On a robot's hollow roll shaft, a ring gear has to be held at a set distance from the front bearing, because that distance sets its mesh with the pinion. The part sits on a 50 mm ground seat and turns with it in grease. Measured from the gear's hub face, which is 57 mm across, a selected shim begins at 23.5 mm, followed by the bearing's inner ring. A lock nut clamps the whole row, against tooth forces of about 1.6 kN that try to push the gear away. The pinion's end passes close by and leaves a clear diameter of 59 mm. Make 400 a year.

Only the length and the two end faces matter to the mesh, so this is a plain turned ring of C45, faced to 23.5 mm. The faces must be parallel within 0.01 mm, or the nut's clamping tilts the gear and bends the shaft. The shim takes up what the castings and gears vary, and the ring itself never has to be matched.

The bore is 50.1 mm. It slides over the ground seat by hand and doesn't need a fit, since the clamped faces hold it. Outside I stop at 57 mm, the same as the gear's hub, which leaves 1 mm to the pinion's end.

That gives a wall of 3.45 mm. After the 0.5 mm chamfers, about 410 mm² of face remains. The nut must clamp with more than the 1.6 kN that pushes the gear away, which makes 4 MPa. Even a clamp force ten times as high would stay near 40 MPa, far below what the steel bears.

The model, in CadQuery:

```python
"""Ring spacer. z runs along the shaft toward the front bearing; the gear's hub face lies at z = 76."""

import cadquery as cq

LEAD = 0.5  # lead-in chamfer
SHIM = 0.5  # nominal; each shim is picked at assembly, in steps of 0.05

RING_HUB = (6, 42.5)
ROLL_PINION_X = 82
ROLL_FRONT_SEAT = 100

start = ROLL_PINION_X - RING_HUB[0]
end = ROLL_FRONT_SEAT - SHIM

result = (
    cq.Workplane("XY", origin=(0, 0, start))
    .circle(57 / 2)
    .circle(50.1 / 2)
    .extrude(end - start)
    .edges("%CIRCLE")
    .chamfer(LEAD)
)
```
